This block lies on an ROV's deck and gives nearly half of its lift: at least 16 kgf at 1000 m. 30 a year.

Datum: deck top, centreline, mid-length; x port, y aft, z up.

- Held by M10 studs at (±167, ±405), between side frames at x ±280, under a cover rim at z 101.
- Bumpers 38 mm high are bonded across the bow, centred at z 67.

Keep clear:
- tilting camera: 106 wide, from the bow to y −216;
- its shaft and chains: x to ±124, y −475 to −390, z to 57;
- its drive: 60 diameter, along x from −98 to −279 at y −304, z to 66, with a clip 98 wide at x −102 to −122; plug upward at x −220; anode 16 in diameter at x −198, z to 75;
- the chain from drive to shaft: x −78 to −96, y −415 to −287, z to 57;
- vertical thruster, lift post, cables: x ±119, y −160 to 340;
- sonar guard: 92 diameter at (162, −130);
- lamps: |x| over 179, y below −425, z to 28;
- four thrusters' plugs at (±153, ±361), each between two screws 56 apart, reached from above.

Ordinary foam would crush at 100 bar, so this is epoxy syntactic foam of 0.385 g/cm³, which lifts 0.64 kg a litre. I fill the space between the side frames, 552 mm wide and 96 mm high. After all cuts about 31 litres remain, or 20 kgf.

At 30 a year a block is routed, underside first, and painted. The openings for the camera, central bay, sonar and all plugs go right through. The camera's shaft and drive only get pockets from below, 64 and 70 mm deep, so the foam above them still lifts.

Over the lamps the underside is cut away to 39 mm, 11 mm above their highest swing. The edges there and on top are rounded to 8 mm. That leaves a flat band from 47 to 88 mm on the bow, and the 38 mm bumpers fit on it.

The stud holes are 12 mm for M10. The two at the bow lie close to the inner corner of the recess over the lamps. With a radius of 12 mm that corner would leave them only 1.3 mm of foam, and they would break out. So its radius is 30 mm: this leaves 7.8 mm of foam, or 2.8 mm at the rounded lower edge, and still clears the lamps by 5 mm.

CAD program (CadQuery, mm):

```python
"""Main float."""

from math import acos, cos, radians, sin, sqrt, tan
import cadquery as cq

UP = (0, 0, 1)
STARBOARD = (-1, 0, 0)
AFT = (0, 1, 0)
SIDES = (-1, 1)
INSIDE = 280
NOSE_Y = -535
LAMP_BAY_Y = -400
LAMP_BAY_X = 173
SLOT_Y = -214
FLOAT_T, FLOAT_X, FLOAT_SLOT_X, NOSE_R, LAMP_BAY_H = 96, 276, 66, 75, 39
FLOAT_HALF = [(FLOAT_SLOT_X, SLOT_Y + 2, 50), (FLOAT_SLOT_X, NOSE_Y, NOSE_R), (FLOAT_X, NOSE_Y, 16), (FLOAT_X, 500, 90)]
FLOAT_FOOT = [*FLOAT_HALF[:2], (LAMP_BAY_X, NOSE_Y, 8), (LAMP_BAY_X, LAMP_BAY_Y, 30), (FLOAT_X, LAMP_BAY_Y, 8), FLOAT_HALF[3]]  # beside the lamps; the radius of 30 keeps foam round the bow studs
FLOAT_EDGE_R, FLOAT_FOOT_R, BROW_RUN_OUT = 8, 5, 12
BAY = (-125, 125, -170, 440)
STUDS = [(s * 167, end * 405) for end in SIDES for s in SIDES]
TOE, THRUSTER_X, THRUSTER_Y = 35, 160, 350
STRUT_L = 26
HEAD_PITCH = 56
TILT_Y = -415
CENTRES = 111
DRIVE_DROP = 6
DRIVE_Y = TILT_Y + sqrt(CENTRES**2 - DRIVE_DROP**2)
DRIVE_FACE_X = -98
DRIVE_L = 108
DRIVE_PORT_Z = -14.5
DRIVE_ANODE_Z = 8
SONAR_AT = (162, -130)


def outline(points, z=0):
    """A closed outline round the points (x, y); a third number rounds that corner."""
    corners = [cq.Vector(*p[:2]) for p in points]
    bends = []
    for k, point in enumerate(points):
        here, radius = corners[k], point[2] if len(point) > 2 else 0
        if not radius:
            bends.append([here])
            continue
        back, on = (corners[k - 1] - here).normalized(), (corners[(k + 1) % len(points)] - here).normalized()
        half = acos(max(-1, min(1, back.dot(on)))) / 2
        leg = radius / tan(half)
        bends.append([here + back * leg, here + (back + on).normalized() * (radius / sin(half) - radius), here + on * leg])
    path = cq.Workplane("XY", origin=(0, 0, z)).moveTo(bends[-1][-1].x, bends[-1][-1].y)
    for bend in bends:
        path = path.lineTo(bend[0].x, bend[0].y)
        if len(bend) == 3:
            path = path.threePointArc((bend[1].x, bend[1].y), (bend[2].x, bend[2].y))
    return path.close()


def flipped(points, side=-1):
    return [(side * p[0], *p[1:]) for p in points]


def both_sides(half):
    return half + flipped(half)[::-1]


def thruster_wells():
    """For each thruster's plug and two screws, so that it is changed with the floats in place"""
    wells = cq.Workplane("XY")
    for end in SIDES:
        for side in SIDES:
            x = side * (THRUSTER_X - STRUT_L / 2 * sin(radians(TOE)))
            y = end * (THRUSTER_Y + STRUT_L / 2 * cos(radians(TOE)))
            well = cq.Workplane("XY", origin=(x, y, 0)).slot2D(HEAD_PITCH + 28, 28, side * end * TOE).extrude(FLOAT_T)
            wells = wells.add(well)
    return wells.combine()


def brow_section(origin, inward):
    r, z = FLOAT_EDGE_R, LAMP_BAY_H
    normal = cq.Vector(inward).cross(cq.Vector(UP))
    bulge = r * (1 - sqrt(0.5))
    return (
        cq.Workplane(cq.Plane(origin=origin, xDir=inward, normal=normal.toTuple()))
        .moveTo(0, z - 1)
        .lineTo(0, z + r)
        .lineTo(2.5, z + r)
        .threePointArc((2.5 + bulge, z + bulge), (2.5 + r, z))
        .lineTo(2.5 + r, z - 1)
        .close()
    )


def brow_blend():
    """Rounds the edge over the port lamp, and runs out before the bay's two walls."""
    corner = FLOAT_HALF[2][2]
    start, front = (LAMP_BAY_X + BROW_RUN_OUT, NOSE_Y - 2.5, 0), (FLOAT_X - corner, NOSE_Y - 2.5, 0)
    side, end = (FLOAT_X + 2.5, NOSE_Y + corner, 0), (FLOAT_X + 2.5, LAMP_BAY_Y - BROW_RUN_OUT, 0)
    return (
        brow_section(start, AFT).extrude(front[0] - start[0])
        .union(brow_section(start, AFT).revolve(90, (0, 0), (0, 1)))
        .union(brow_section(front, AFT).revolve(90, (corner + 2.5, 0), (corner + 2.5, 1)))
        .union(brow_section(side, STARBOARD).extrude(end[1] - side[1]))
        .union(brow_section(end, STARBOARD).revolve(90, (0, 0), (0, -1)))
    )


def main_float_blank():
    blend = brow_blend()
    foot = outline(both_sides(FLOAT_FOOT)).extrude(LAMP_BAY_H).faces("<Z").edges().fillet(FLOAT_FOOT_R)
    top = outline(both_sides(FLOAT_HALF), LAMP_BAY_H).extrude(FLOAT_T - LAMP_BAY_H).faces(">Z").edges().fillet(FLOAT_EDGE_R)
    return foot.union(top).cut(blend).cut(blend.mirror("YZ"))


def make_main_float():
    x0, x1, y0, y1 = BAY
    bay = cq.Workplane("XY", origin=(x0, y0, 0)).box(x1 - x0, y1 - y0, FLOAT_T, centered=False).edges("|Z").fillet(20)
    sonar = cq.Workplane("XY").moveTo(*SONAR_AT).circle(94 / 2).extrude(FLOAT_T)
    port_x = DRIVE_FACE_X - DRIVE_L + DRIVE_PORT_Z
    port_l = DRIVE_ANODE_Z - DRIVE_PORT_Z
    drive_port = cq.Workplane("XY", origin=(port_x + port_l / 2, DRIVE_Y, 0)).slot2D(port_l + 30, 30).extrude(FLOAT_T)
    studs = cq.Workplane("XY").pushPoints(STUDS).circle(12 / 2).extrude(FLOAT_T)
    p = main_float_blank().cut(bay).cut(thruster_wells()).cut(sonar).cut(drive_port).cut(studs)
    for s in SIDES:
        p = p.cut(outline(flipped([(40, TILT_Y + 30), (40, TILT_Y - 30), (106, TILT_Y - 30, 3), (106, TILT_Y - 66, 11), (134, TILT_Y - 66, 11), (134, TILT_Y + 30, 11)], s)).extrude(64))  # tilt shaft and chains
    return p.cut(outline([(-75, TILT_Y, 11), (-75, DRIVE_Y + 24, 11), (-97, DRIVE_Y + 24), (-97, DRIVE_Y + 58, 11), (-128, DRIVE_Y + 58, 11), (-128, DRIVE_Y + 34), (-INSIDE - 30, DRIVE_Y + 34), (-INSIDE - 30, DRIVE_Y - 34), (-128, DRIVE_Y - 34), (-128, DRIVE_Y - 58, 11), (-108, DRIVE_Y - 58), (-108, TILT_Y, 11)]).extrude(70))  # tilt drive


result = make_main_float()
```
